- The last piece of a robot arm: takes the tool and passes signals to it.
- Datum: tool face, z toward the arm.
- Tool side: ISO 9409-1-50-4-M6. The tool's pilot enters by 3 mm.
- Arm side: a 72.96 mm spigot ends at z = 44. It has twelve radial M3 threads at z = 48, the first at 15°, and a 3 mm pin at 0° standing out 3.5 mm. Soft rings of 81 mm bore cover z = 36 to 53.
- In the middle, an M20 panel socket with a 2 mm flange on the tool side.
- On one side, a connector box 58 mm wide and 30 mm high, centred at z = 16, its seat 36 mm from the axis, two M3 screws 36 mm apart, with a lead to the inside.
- The arm is 85 mm across here.
- Load: 5 kg, 36 N m peak.
- Often changed tools; spatter.
- 300 a year.

ISO 9409 fixes the face; the work is to fit a socket, a side connector and the arm's spigot behind it. The body is turned from 6061, then milled and drilled. Pilot recess and spigot seat open at opposite ends, so it is turned in two clampings; soft jaws, bored in place, hold the second end true to the first and keep the two in line. Anodising hardens a face that sees many tools.

The recess is 6 mm deep: 3 mm for the tool's pilot, 2 mm for the socket's flange, 1 mm spare. Behind it a 9 mm web carries the socket. Web and recess together give 15 mm round the M6 holes, which are drilled 14.4 mm deep to the tip and stay blind. Steel screws wear out threads cut straight into 6061 where tools are often changed, so the four holes take stainless wire thread inserts, M6 and 9 mm long, set after anodising. For these they are drilled 6.3 mm wide and tapped 9.5 mm deep. At 36 N m the worst-placed tool screw takes about 36,000 / 50 = 720 N.

Behind the web the piece is hollow, 60 mm across, for leads. A flat 36 mm from the axis seats the connector box, with an 8 mm hole for its lead. The box ends at z = 31 (16 + 15), and the flat runs on to z = 31.5: with no gap, a box slightly too high jams on the step. The 81 mm neck has countersinks for the radial screws and a slot for the pin.

The model, in build123d:

```python
"""Tool flange. z points toward the arm, as in the brief, but the tool face lies at z = -43 here."""

import functools
import math
from collections import namedtuple
from types import SimpleNamespace
from build123d import *

FIT = 0.04  # play of a pilot or spigot, off the shaft
LEAD = 0.5  # lead-in chamfer
PITCH = {2: 0.4, 2.5: 0.45, 3: 0.5, 4: 0.7, 5: 0.8, 6: 1, 8: 1.25, 10: 1.5}
CLEAR = {2: 2.4, 2.5: 2.9, 3: 3.4, 4: 4.5, 5: 5.5, 6: 6.6, 8: 9, 10: 11}
SUNK_HEAD = 2.24  # ISO 10642 head, in diameters
SINK = 0.3  # countersunk heads lie so far under a neck's skin
BEARING_W = 7
SEAL_W = 4
WAVE_H = 1.5
LIP = 1
TAIL_DEEP = 10
PILOT = 1.5  # depth of the short registers
PLATE_T = 8.5
OVER_BRAKE = 12
READER_T = 3
READ_GAP = 0.8


def spread(count, half_step=False):
    return [(k + 0.5 * half_step) * 360 / count for k in range(count)]


def joint_size(**sizes):
    """One size of joint, with the levels along its axis worked out. Screws are count, thread and length; the cable tube is stock, bore and the pitch
    of its thread; the clocking pin is diameter, length and the part of it that stands out; O-rings are bore and cord."""
    j = SimpleNamespace(**sizes)
    j.r, j.gap = j.d / 2, j.ring + j.band
    j.neck = j.gap - 1
    j.out = -j.end - 1  # face of the circular spline
    j.flange_z = j.out - j.neck + 1
    j.race = j.out + j.spline_t
    j.brim = j.race + j.race_t
    j.case = j.brim + j.brim_t
    j.ledge = j.case + j.case_t
    j.shaft_z = j.out + LEAD + j.wave_t - PILOT
    j.stack_z = j.floor + 1 + j.coil
    j.case_end = j.stack_z + j.stack + j.coil + 3
    j.plate_top = j.case_end + PLATE_T
    j.back = j.plate_top - BEARING_W  # shoulder of the rear bearing
    j.front_z = j.floor - BEARING_W - WAVE_H - SEAL_W - LIP
    j.brake_top = j.plate_top + j.brake_t
    j.pillar = j.brake_t + OVER_BRAKE
    j.board_z = j.plate_top + j.pillar
    j.ring_top = j.board_z - READER_T - READ_GAP
    j.shaft_end, j.ring_bore = j.ring_top - 3, j.rear[0] - 4  # the shaft's end carries the motor encoder ring
    j.tail_z = j.shaft_end - TAIL_DEEP
    j.slope = math.tan(math.radians(j.slant))
    j.gear_bore = j.gear_d + (0.08 if j.gear_d > 100 else 0)  # a milled seat needs more play than a fine-bored one; it does not centre the motor
    j.out_angles = spread(j.out_screws[0], j.out_screws[0] != j.radial[0])  # between the radial screws
    return j


SMALL = joint_size(  # the arm's last joint, which holds this flange
    name="Small", d=85, port_d=83, blend=4, end=49, port=49, ring=3, band=8, ring_t=1.8, band_t=2.2, neck_d=81, spigot=73, play=FIT, radial=(12, 3, 10), pin=(3, 8, 3.5),
    seam=27, slant=24, crown=73.5, crown_slant=0, cap_edge=7.5, cap_lean=2, cap_r=36, cap_angles=(60, -60, 180), cap_m=2.5, post_d=6,
    gear=14, ratio=100, gear_d=70, gear_pcd=64, gear_screws=(8, 3, 25), spline_d=50, spline_pcd=44, out_screws=(8, 3, 16), flex_d=35.6,
    register=1, hold_angles=(), spline_ring=(38, 0.6), brim_ring=(54, 0.6),
    spline_t=6, race_t=15, brim_t=2.5, wave_t=8, wave_pcd=19.5, wave_screws=(4, 2.5, 8), case_t=2.5, ledge_t=7, case_d=58, nose_d=0, floor=-14,
    stator_d=50, stack=14, coil=4, air_d=38, rotor_bore=27, front=(25, 37), rear=(25, 37), tail=(12, 18), track=24, seal_d=32, bore=15, tube=(14, 10, 0.5), plate_m=2,
    brake_d=45, brake_t=13, brake_pcd=41, brake_screws=(3, 2, 16), pillar_m=2.5, pillar_r=26, lead=2, lead_r=23.7,
    motor_nm=0.42, watts=130, brake_nm=0.32, brake_watts=6, rated=14, peak=36, speed=180,
    grams=dict(spline=45, inner=115, outer=160, flex=45, wave=45, stator=66, coils=27, rotor=68, brake=78, disc=10, motor_ring=22, out_ring=4))
TOOL_SOCKET = (20, 10, 8)
FLANGE_DROP, FLANGE_RING = 103, 7
ISO_PCD, ISO_RECESS, ISO_PIN = 50, 31.5, 6  # ISO 9409-1-50-4-M6
INSERT_DRILL, INSERT_TAP = 6.3, 7.3  # for M6 wire thread inserts, 9 long, which aren't drawn
IO_BOX, IO_FLAT, IO_Z = (58, 16, 30), 36, -87  # tool connector: width, depth, height; its seat and level
Bore = namedtuple("Bore", "at along d depth tap tap_depth sink flat ream", defaults=(0, 0, 0, False, False))


def polar(r, angle, z=0):
    return Vector(r * math.cos(math.radians(angle)), r * math.sin(math.radians(angle)), z)


def chamfered(points):
    """An outline of (r, z), (r, z, chamfer) or (r, z, "arc", radius to there), with its chamfers cut."""
    out = []
    for before, here, after in zip([points[-1], *points], points, [*points[1:], points[0]]):
        if len(here) != 3:
            out.append(here)
            continue
        for other in (before, after):
            run = math.dist(here[:2], other[:2])
            out.append(tuple(here[i] + (other[i] - here[i]) * here[2] / run for i in (0, 1)))
    return out


def section(points, plane=Plane.XZ):
    """A sketch of a closed outline."""
    with BuildSketch(plane) as sketch:
        with BuildLine():
            outline = chamfered(points)
            for a, b in zip(outline, [*outline[1:], outline[0]]):
                RadiusArc(a[:2], b[:2], b[3]) if len(b) == 4 else Line(a[:2], b)
        make_face()
    return sketch.sketch


def turned(*outlines):
    with BuildPart() as piece:
        for outline in outlines:
            revolve(section(outline), Axis.Z)
    return piece.part


def tapped(at, along, m, depth, through=False):
    """A tapped hole; a blind one is drilled three pitches deeper."""
    return Bore(Vector(at), Vector(along), round(m - PITCH[m], 2), depth + 3 * PITCH[m], m, depth + 2.2 * PITCH[m] * through)


def drilled(at, along, d, depth, **more):
    return Bore(Vector(at), Vector(along), d, depth, **more)


@functools.cache
def bore_body(d, depth, tap, tap_depth, sink, flat):
    mouth = max(d, tap) / 2
    outline = [(0, -1), (sink / 2, -1), (sink / 2, 0), (mouth, sink / 2 - mouth)] if sink else [(0, -1), (mouth, -1)]
    outline += [(mouth, tap_depth), (d / 2, tap_depth)] if tap else []
    return turned(outline + [(d / 2, depth), (0, depth + (0 if flat else 0.3 * d))])


def drill(bores):
    """Cuts the holes in the part that is being built."""
    add([Plane(b.at, z_dir=b.along) * bore_body(*b[2:8]) for b in bores], mode=Mode.SUBTRACT)


def block(x0, x1, y0, y1, z0, z1, mode=Mode.ADD):
    """A box between its faces, in the part that is being built."""
    with Locations(((x0 + x1) / 2, (y0 + y1) / 2, (z0 + z1) / 2)):
        Box(abs(x1 - x0), abs(y1 - y0), abs(z1 - z0), mode=mode)


def neck_holes(j):
    count, m, _ = j.radial
    return [drilled(polar(j.neck_d / 2, a, j.neck / 2), polar(-1, a), CLEAR[m], (j.neck_d - j.spigot) / 2 + 1, sink=round(SUNK_HEAD * m + 2 * SINK, 2)) for a in spread(count, True)]


def pin_slot(j):
    """The slot in a neck for the spigot's clocking pin: its width, and the level of its floor."""
    return j.pin[0] + FIT, (j.neck - j.pin[0] - 1) / 2


def cut_pin_slot(j, neck):
    width, floor = pin_slot(j)
    with Locations(neck):
        with Locations((j.spigot / 2 - 1, 0, floor)):
            Box((j.neck_d - j.spigot) / 2 + 2, width, j.neck, align=(Align.MIN, Align.CENTER, Align.MIN), mode=Mode.SUBTRACT)


FLANGE_FACE = SMALL.end + SMALL.gap - FLANGE_DROP
TOOL_WEB = (FLANGE_FACE + 6, FLANGE_FACE + 15)  # it carries the panel socket
IO_LEVEL, IO_SCREWS = IO_Z + SMALL.end + SMALL.gap, 36
IO_GAP = 0.5  # between the tool connector and the step at the end of its seat


def tool_flange_outline():
    j, hole, (floor, back) = SMALL, TOOL_SOCKET[0] / 2 + 0.1, TOOL_WEB
    return [(ISO_RECESS / 2, FLANGE_FACE, LEAD), (j.r, FLANGE_FACE, LEAD), (j.r, -FLANGE_RING), (j.neck_d / 2, -FLANGE_RING), (j.neck_d / 2, j.neck), (j.spigot / 2, j.neck, LEAD),
            (j.spigot / 2, 1), (30, 1), (30, back), (hole, back), (hole, floor), (ISO_RECESS / 2, floor)]


def tool_face_holes():
    """ISO 9409-1-50-4-M6."""
    return [drilled(polar(ISO_PCD / 2, a, FLANGE_FACE), (0, 0, 1), INSERT_DRILL, 9.5 + 3 * PITCH[6], tap=INSERT_TAP, tap_depth=9.5) for a in spread(4, True)] + [drilled((ISO_PCD / 2, 0, FLANGE_FACE), (0, 0, 1), ISO_PIN + 0.02, 9, ream=True)]


def tool_side_holes():
    return ([tapped((side * IO_SCREWS / 2, -IO_FLAT, IO_LEVEL), (0, 1, 0), 3, 7) for side in (-1, 1)]
            + [drilled((0, -IO_FLAT, IO_LEVEL + 6), (0, 1, 0), 8, 7)] + neck_holes(SMALL))


with BuildPart() as flange:
    revolve(section(tool_flange_outline()), Axis.Z)
    block(-SMALL.r, SMALL.r, -IO_FLAT, -SMALL.d, FLANGE_FACE, IO_LEVEL + IO_BOX[2] / 2 + IO_GAP, Mode.SUBTRACT)  # seat of the tool connector
    cut_pin_slot(SMALL, Location())
    drill(tool_face_holes() + tool_side_holes())

result = flange.part
```
